At the drive end of a linear module, this piece holds the screw's thrust bearings and carries the belt drive. Datum: the rail's end face; heights from the module's underside, widths from its middle.
- Bearings: two, 8 x 22 x 7 mm, side by side, axis 23 mm high. A collar of 11.8 mm passes out at the back.
- A retainer on the rail side presses the outer rings: 1 mm nose, four M3 screws at ±6.5 mm, 10 and 36 mm high.
- Rail: four M4 screws at ±26 mm, 5 and 13.5 mm high. Two 3 mm dowels at ±15 mm, 3.5 mm high, stand out 3.5 mm. The screw's own position must decide the final alignment.
- Drive plate behind: 30 mm bore, 9 mm thick; four M4 screws at ±17.5 mm, 11 and 35 mm high; a 3 mm dowel at 26 mm on the motor's side, 38.5 mm high.
- Belt housing: fits over the drive plate and ends against this piece's back, from 0.5 to 45.5 mm high.
- Loads: 1,015 N along the screw, either way; 80 N belt pull.
- It must not touch the machine base.

Thrust away from the rail acts above the four M4 screws and tips the housing on its lower edge, so the upper two take about 785 N each, still little for M4. Aluminium 6061-T6 is therefore enough, milled from flat bar and anodised with the fits masked. Bearing seat, dowel holes and rail face are cut in one set-up, so the bore is square to the rail.

The body is 15 mm thick: 14 for the bearings and 1 for the retainer's nose. The bearings rest on a shoulder with an 18.5 mm opening, which the collar passes easily. The shoulder is the 4.5 mm long spigot that also centres the drive plate. In shear it sees 1,015 / (π x 22 x 4.5) = 3.3 MPa.

Side notches leave a foot 8.5 mm thick, so the M4 screws can be short and their heads lie within the body. At the back, a lip 3.3 mm thick rises to 45.5 mm to meet the belt housing's top edge.

The rail's dowels enter 3.06 mm holes. That play lets the screw centre the housing before it is tightened. The underside stays 0.5 mm above the base.

The model, in CadQuery:

```python
"""Bearing housing."""

import cadquery as cq

AXIS_Z = 23  # screw and motor
SIDES = (-1, 1)
LEAD_IN = 0.5
PITCH = {2.5: 0.45, 3: 0.5, 4: 0.7, 5: 0.8}  # ISO 261 coarse
CLEAR = {2.5: 2.9, 3: 3.4, 4: 4.5, 5: 5.5}  # ISO 273 medium
RAIL_W = 60
END_M = 4
END_Y = 26
END_Z = (5, 13.5)
END_HOLES = [(s * END_Y, z) for s in SIDES for z in END_Z]
DOWEL_L = 8
DOWEL_SEAT_D = 2.98
DOWEL_IN = 4.5
DOWEL_ROOM = 1
DOWEL_DEPTH = DOWEL_L - DOWEL_IN + DOWEL_ROOM  # blind, so that the rail's dowels are captive
DOWEL_PILOT, DOWEL_HOLE_D = (2.8, DOWEL_DEPTH + 1), 3.06  # the play lets the screw centre the housing before it is screwed tight
DOWEL_HOLES = [(s * 15, 3.5) for s in SIDES]
SUPPORT_Z, SUPPORT_R, SUPPORT_C = (0.5, 43), 3, 0.6
NOTCH_Y, NOTCH_Z, NOTCH_R = 21.3, 18.3, 4.2  # room for the screw heads
HOUSING_T, HOUSING_FOOT = 15, 8.5
LIP_T, LIP_TOP = 3.3, 45.5
PAIR_BEARING = (8, 22, 7)  # 708 A
SPIGOT_D, SPIGOT_PLAY, SPIGOT_L, SHOULDER_D = 30, 0.04, 4.5, 18.5
SMALL_C = 0.3
RETAINER_M = 3
RETAINER_DEPTH = 8.5
RETAINER_HOLES = [(s * 6.5, AXIS_Z + t * 13) for s in SIDES for t in SIDES]
PLATE_M = 4
PLATE_DEPTH = 9.5
PLATE_HOLES = [(s * 17.5, AXIS_Z + t * 12) for s in SIDES for t in SIDES]
PLATE_DOWEL = (-26, 38.5)


def hole(body, points, d, depth, lead_in=0):
    """Holes at points of the body's workplane."""
    places = body.pushPoints(points)
    if lead_in:
        return places.cskHole(d, d + 2 * lead_in, 90, depth)
    return places.hole(d, depth)


def drilled_depth(m, depth):
    return round(depth + 2 * PITCH[m], 1)


def tapped(body, points, m, depth):
    body = hole(body, points, m, depth)
    return hole(body, points, m - PITCH[m], drilled_depth(m, depth))


def support(thickness, top=SUPPORT_Z[1]):
    """Slab that stands on the spigot side of the housing."""
    return (
        cq.Workplane("YZ", origin=(-HOUSING_T, 0, 0))
        .center(0, (SUPPORT_Z[0] + top) / 2)
        .rect(RAIL_W, top - SUPPORT_Z[0])
        .extrude(thickness)
        .edges("|X and <Z")
        .fillet(SUPPORT_R)
        .edges("|X and >Z")
        .chamfer(SUPPORT_C)
    )


screw_notches = (
    cq.Workplane("YZ", origin=(-HOUSING_FOOT, 0, 0))
    .pushPoints([(s * (NOTCH_Y + RAIL_W / 4), 0) for s in SIDES])
    .rect(RAIL_W / 2, 2 * NOTCH_Z)
    .extrude(-HOUSING_T)
    .edges("|X")
    .fillet(NOTCH_R)
)

spigot = (
    cq.Workplane("YZ", origin=(-HOUSING_T, 0, 0))
    .center(0, AXIS_Z)
    .circle((SPIGOT_D - SPIGOT_PLAY) / 2)
    .extrude(-SPIGOT_L)
    .faces("<X")
    .edges()
    .chamfer(LEAD_IN)
)

housing = support(HOUSING_T).union(support(LIP_T, LIP_TOP)).cut(screw_notches).union(spigot)

# rail side, points (y, z)
housing = housing.copyWorkplane(cq.Workplane("YZ"))
housing = hole(housing, [(0, AXIS_Z)], PAIR_BEARING[1], HOUSING_T, LEAD_IN)
housing = hole(housing, [(0, AXIS_Z)], SHOULDER_D, HOUSING_T + SPIGOT_L)
housing = hole(housing, END_HOLES, CLEAR[END_M], HOUSING_FOOT)
housing = hole(housing, DOWEL_HOLES, DOWEL_HOLE_D, DOWEL_DEPTH, SMALL_C)
housing = hole(housing, DOWEL_HOLES, *DOWEL_PILOT)
housing = tapped(housing, RETAINER_HOLES, RETAINER_M, RETAINER_DEPTH)

# spigot side, points (z, y)
housing = housing.copyWorkplane(cq.Workplane("ZY", origin=(-HOUSING_T, 0, 0)))
housing = tapped(housing, [(z, y) for y, z in PLATE_HOLES], PLATE_M, PLATE_DEPTH)
plate_dowel = [(PLATE_DOWEL[1], PLATE_DOWEL[0])]
housing = hole(housing, plate_dowel, DOWEL_SEAT_D, DOWEL_IN + DOWEL_ROOM, SMALL_C)
housing = hole(housing, plate_dowel, DOWEL_PILOT[0], DOWEL_IN + 2 * DOWEL_ROOM)

result = housing
```
